Trim for the right flank of a pool robot's shell; 40,000 a year, seen from every side and left in the sun.

Take x from the middle plane (right is negative), y backward from midway between the axles, z up from the floor. The shell has a step 3 mm deep for it. The step's lower edge climbs from z 139 at y -205 through 181 at y 0 to 250 at y 154. A window borders it above, along a line through z 192 at y -88, 201 at y 12 and 250 at y 134. The rear cover sits on top at z 250. In front the end of the lifting handle borders it, at x -101 behind y -172 and slanting from there to x -98 at y -184.

The shell offers two slots, 2.4 x 14.4 mm at the bottom: x -148.5, y -70, z 167 and x -142.5, y 45, z 178. At the front the lifting handle's ear ends at z 163. A 4 mm screw sticks 8 mm out of it at x -109.5, y -165.5. The ear lies on a floor of the shell, 2.9 mm thick. A lift pulls this ear forward with 95 N and pushes it up with 30 N. No fastener may show.

The visible face must be free of screws, so everything that holds this trim points down and hides behind it. It is a 2.5 mm ASA skin, for the sun, and leaves 0.5 mm to the bottom of the 3 mm step.

At the front a boss comes down on the handle's ear. The screw from below bites into its 3.2 mm pilot hole, so one screw clamps ear and trim together and takes the 30 N by which a lift pushes up. Should the clamped faces slip under the 95 N forward, the screw's shank bears on the shell's floor with 95 / (4 x 2.9) = 8 N/mm², which is little for ASA.

Three tabs, 1 mm thick and 14 mm long at their tips, drop into slots of the shell with 0.2 mm of play outward and at their ends, and stop the flank from moving outward as far back as y 142. Inward the skin comes to rest on the step after 0.5 mm, before the tabs touch. The rear end stops at z 249.9, just under the rear cover, which keeps it down.

The third tab, at x -132.5, y 135 with its tip at z 210, keeps that rear end from moving outward. With the first two alone, a strip 105 mm long, 18 mm wide and 2.5 mm thick would stand free, and 1 N would bend its end out by 105³ / (3 x 2300 x 23.4) = 7 mm; after 3 mm it would be out from under the rear cover. With the third, the trim ends 12 mm behind its last tab.

The shell offers no slot there yet. Its designer is asked for one like the other two, 2.4 x 14.4 mm at the bottom, at x -132.5, y 135, z 210; without it the trim can't go down into its place.

The tabs don't fill the slots' width. With 2 mm at the tip they would grow to 2.5 mm where they meet the skin, as thick as the skin itself, and would draw sink marks into the visible face. With 1 mm they have 1.5 mm at the root, the most that this skin should have behind it. What is left out is on their inner faces, so the play outward is still 0.2 mm.

Tabs and boss are drafted along the same vertical direction, so a mould with a straight pull makes the piece. Its sprue is on the hidden top end.

The part in CadQuery (millimetres):

```python
"""Right band."""

import math
import cadquery as cq

WALL = 2.5
RIB = 2
FINE_DRAFT = 0.75
SEAM = 0.4  # between neighbouring covers
BOSS = 8.5
PILOT = 3.2
PILOT_DEPTH = 11
SKIN = ((78, 207, -218, 8, 40), (108, 203, -210, 9, 40), (133, 196, -203, 15, 41), (150, 179, -196, 23, 41), (168, 159, -189, 29, 44), (193, 146, -177, 29, 44),
        (223, 137, -158, 22, 46), (248, 128, -142, 22, 48), (263, 118, -124, 23, 52), (271, 95, -102, 23, 56), (276, 48, -78, 18, 56), (277, 4, -62, 5, 45))
ROOF_SLOPE, ROOF_FROM, ROOF_TO = 0.04, 188, 273
BAND_TOP = 250
BAND_LOW = ((-205, 139), (-185, 155), (-166, 162), (-104, 170), (0, 181), (90, 194), (131, 213), (146, 233), (154, BAND_TOP))  # y, z
BAND_HIGH = ((-200, 174), (-181, 181), (-164, 186), (-138, 189), (-88, 192), (12, 201), (66, 208), (94, 213), (111, 221), (124, 233), (134, 250), (137, 264))
HANDLE_END = ((88, -226), (101.5, -172), (101.5, -132))  # x, y of the seam
HANDLE_SCREW, HANDLE_SEAT, EAR = (109.5, -165.5), 158, 5
BAND_TABS = ((148.5, -70, 167), (142.5, 45, 178), (132.5, 135, 210))  # x and y of the slot's middle, and the tip's z
TAB = 1  # thickness of the tabs' tips, at the outer side of slots made for RIB; a thicker root would mark the skin


def lean(height, draft=FINE_DRAFT):
    return abs(height) * math.tan(math.radians(draft))


def blend(rows, t):
    """The cubic B-spline through the first and the last row that the others guide; t counts rows."""
    rows = [[2 * a - b for a, b in zip(rows[0], rows[1])], *rows, [2 * a - b for a, b in zip(rows[-1], rows[-2])]]
    k = max(0, min(int(t), len(rows) - 4))
    f = t - k
    weights = ((1 - f) ** 3, 3 * f ** 3 - 6 * f * f + 4, -3 * f ** 3 + 3 * f * f + 3 * f + 1, f ** 3)
    return [sum(w * row[i] for w, row in zip(weights, rows[k:])) / 6 for i in range(len(rows[0]))]


def sculpted(rows, depth, back, slope):
    """A smooth body through U-shaped rings that run back to y = back, sunk by depth along its normals."""
    def point(s, t):
        z, half, nose, bow, corner = blend(rows, s)
        flat, shoulder = 1 - corner / 170, nose + bow + 2.5 * corner
        ring = [(0, nose), (half * flat / 2, nose + bow * flat ** 2 / 4), (half * flat, nose + bow * flat ** 2), (half, nose + bow),
                (half, nose + bow + corner), (half, shoulder), (half, (shoulder + back) / 2), (half, back)]
        x, y = blend([(-x, y) for x, y in ring[:0:-1]] + ring, 7 + t)
        rise = min(max((z - ROOF_FROM) / (ROOF_TO - ROOF_FROM), 0), 1)
        return cq.Vector(x, y, z + slope * y * rise * rise * (3 - 2 * rise))

    last, wires = len(rows) - 1, []
    for s in (k / 2 for k in range(2 * last + 1)):
        points = []
        for t in (k / 2 for k in range(-14, 15)):
            normal = (point(s, t + 0.01) - point(s, t - 0.01)).cross(point(s + 0.01, t) - point(s - 0.01, t)).normalized()
            sink = cq.Vector(0, 0, 1) if s == last else cq.Vector(normal.x, normal.y * (abs(t) < 7), normal.z * (s > 0))
            points.append(point(s, t) - sink * depth)
        curve = cq.Edge.makeSpline(points, parameters=[float(k) for k in range(len(points))])
        wires.append(cq.Wire.assembleEdges([curve, cq.Edge.makeLine(points[-1], points[0])]))
    return cq.Workplane(obj=cq.Solid.makeLoft(wires))


def skin(depth):
    return sculpted(SKIN, depth, 240 + depth, ROOF_SLOPE)


def above(line, lift=0):
    """All that lies over a line of the side view, which runs level beyond its ends; lift moves the line along its normal."""
    curve = cq.Edge.makeSpline([cq.Vector(y, z, 0) for y, z in line])
    points = [curve.positionAt(k / 40) + cq.Vector(0, 0, 1).cross(curve.tangentAt(k / 40)) * lift for k in range(41)]
    end = curve.tangentAt(1)
    first, last = points[0], points[-1] + end * ((line[-1][1] + lift - points[-1].y) / end.y if end.y > 0.5 else 0)
    points = [p for p in points[:-1] if (p - last).Length > 3 and p.y < last.y] + [last]
    return (
        cq.Workplane("YZ")
        .spline([(p.x, p.y) for p in points])
        .lineTo(300, last.y)
        .lineTo(300, 400)
        .lineTo(-300, 400)
        .lineTo(-300, first.y)
        .close()
        .extrude(260)
    )


over_band = above(BAND_HIGH)
band_region = (
    above(BAND_LOW, 0.2)
    .cut(over_band)
    .intersect(cq.Workplane("XY", origin=(60, -220, 130)).box(140, 390, BAND_TOP - 0.1 - 130, centered=False))
)
handle_span = (
    cq.Workplane("XY", origin=(0, 0, 130))
    .polyline([(x + SEAM, y) for x, y in HANDLE_END] + [(-x - SEAM, y) for x, y in HANDLE_END[::-1]])
    .close()
    .extrude(85, taper=FINE_DRAFT)
)
band = skin(0).cut(skin(WALL)).intersect(band_region.cut(handle_span))

# tabs that drop into the shell's slots, and the boss that clamps the handle's ear
studs = [
    cq.Workplane(cq.Plane((x + (RIB - TAB) / 2, y, z + 35), (1, 0, 0), (0, 0, -1)))
    .rect(TAB + 2 * lean(35), 14 + 2 * lean(35))
    .extrude(35, taper=FINE_DRAFT)
    for x, y, z in BAND_TABS
]
mouth = HANDLE_SEAT + EAR
boss_radius = (BOSS - 0.5) / 2
studs.append(
    cq.Workplane("XZ", origin=(*HANDLE_SCREW, 0))
    .polyline([(0, mouth), (boss_radius, mouth), (boss_radius + lean(195 - mouth), 195), (0, 195)])
    .close()
    .revolve(360, (0, 0), (0, 1))
)
stud_room = skin(1.2).cut(over_band)
for stud in studs:
    band = band.union(stud.intersect(stud_room))

# the screw's cored hole with its lead-in
bottom = HANDLE_SEAT + 19
wide = PILOT / 2 + lean(min(bottom - mouth, PILOT_DEPTH) / 2)
pilot = (
    cq.Workplane("XZ", origin=(*HANDLE_SCREW, 0))
    .polyline([(0, mouth), (wide + 0.5, mouth), (wide, mouth + 0.5), (wide - lean(bottom - mouth), bottom), (0, bottom)])
    .close()
    .revolve(360, (0, 0), (0, 1))
)

result = band.cut(pilot).mirror("YZ")
```
